Protect a microbalance cell from a tray that comes down in the wrong place. The plate you design spans the cell without touching it and holds four guard pins. Ten a year.

Origin: the pan's axis, at the level of the cell's top, which is 110 mm across. A 60 mm draft ring rises from its middle. Two supports end 1.4 mm up: a 40 mm column at (−110, 0) and a 20 mm post at (66, 42), both tapped M5.

The pins, 6 × 32 mm, stand on a 55 mm square round the axis, with their lower ends at the supports' level. A tray landing on them weighs 31 N.

The plate also holds two static-eliminator discs, 25 × 3 mm, flush with its top at (−110, 0) and (−165, 0). Each gets a 40 mm cover held by M3 screws 16.5 mm either side in x; cover and screw heads add 2.9 mm. A box passes 14.3 mm up.

The plate must be stiff over the cell yet thin under the box. Between 1.4 and 14.3 mm, less 2.9 mm for the covers, about 10 mm remain; I take 8 mm of 6061 precision plate, milled and nickel-plated.

It is 265 × 96 mm, enough for the post at one end and the outer disc's cover at the other. A 64 mm bore clears the draft ring by 2 mm. The pins press into reamed 5.98 mm holes, with 3.9 mm of metal left to the bore.

Beside the bore only 32 mm of width remains. Even with that section all along, 31 N on the axis bends it by 31 × 110² × 66² / (3 × 69 000 × 1365 × 176) = 0.03 mm, against a gap of 1.4 mm.

The post stands 42 mm off in y, so the load also twists the plate. At worst all 31 N stand on the pin farthest from the line through both supports, 59 mm away: 1830 N mm. Held by the column alone, and with only the 10 and 22 mm strips beside the bore all along (torsion constant 3770 mm⁴, G = 26 000 MPa), the plate turns by 1830 × 138 / (26 000 × 3770) = 0.0026 rad. Its edge over the cell, 75 mm from that line, sinks by another 0.2 mm, so more than 1.1 mm of the gap remains.

The discs lie in 25.5 mm seats, 3 mm deep. The column's countersunk screw sits in the floor of one seat, under its disc, so column and disc share a centre.

The model, in FreeCAD:

```python
"""Guard plate. The origin is on the pan's axis at the plate's underside, 1.4 mm above the cell's top."""

import FreeCAD as App
import Part
from FreeCAD import Vector

SIDES = (-1, 1)
CLEAR = {3: 3.4, 4: 4.5, 5: 5.5, 6: 6.6}
SUNK_HEAD = {4: 9, 5: 11.2}
LOOSE = 0.5
POCKET_PITCH = 55
STAND_X = -2 * POCKET_PITCH
GUARD_PIN_SEAT = 5.98
GUARD_PLATE_X, GUARD_PLATE_Y, GUARD_PLATE_T, GUARD_PLATE_BORE = (-187, 78), (-42, 54), 8, 64
GUARD_POST_AT = (66, 42)
SOURCE, SOURCE_XS = (25, 3), (STAND_X, STAND_X - POCKET_PITCH)
GUARD_SCREW_X = 16.5


def square_of(side, other=None):
    return [(i * side / 2, j * (other or side) / 2) for i in SIDES for j in SIDES]


GUARD_SCREWS = [(s * GUARD_SCREW_X, 0) for s in SIDES]
SOURCE_SCREWS = [(x + i, j) for x in SOURCE_XS for i, j in GUARD_SCREWS]
GUARD_PINS = square_of(POCKET_PITCH)
GUARD_PLATE_SCREWS = [(STAND_X, 0, GUARD_PLATE_T - SOURCE[1]), (*GUARD_POST_AT, GUARD_PLATE_T)]


def hole(radius, x, y):
    return Part.makeCylinder(radius, GUARD_PLATE_T, Vector(x, y, 0))


(left, right), (front, back) = GUARD_PLATE_X, GUARD_PLATE_Y
plate = Part.makeBox(right - left, back - front, GUARD_PLATE_T, Vector(left, front, 0))
plate = plate.makeFillet(10, [e for e in plate.Edges if e.BoundBox.ZLength > GUARD_PLATE_T / 2])

plate = plate.cut(hole(GUARD_PLATE_BORE / 2, 0, 0))
for x, y in GUARD_PINS:
    plate = plate.cut(hole(GUARD_PIN_SEAT / 2, x, y))
for x in SOURCE_XS:
    pocket = Part.makeCylinder((SOURCE[0] + LOOSE) / 2, SOURCE[1], Vector(x, 0, GUARD_PLATE_T - SOURCE[1]))
    plate = plate.cut(pocket)
for x, y in SOURCE_SCREWS:
    plate = plate.cut(hole(1.5, x, y))
for x, y, z in GUARD_PLATE_SCREWS:
    head = SUNK_HEAD[5] / 2
    plate = plate.cut(hole(CLEAR[5] / 2, x, y))
    # a 90 degree countersink is as deep as its radius
    plate = plate.cut(Part.makeCone(0, head, head, Vector(x, y, z - head)))

result = plate
Part.show(result)
```
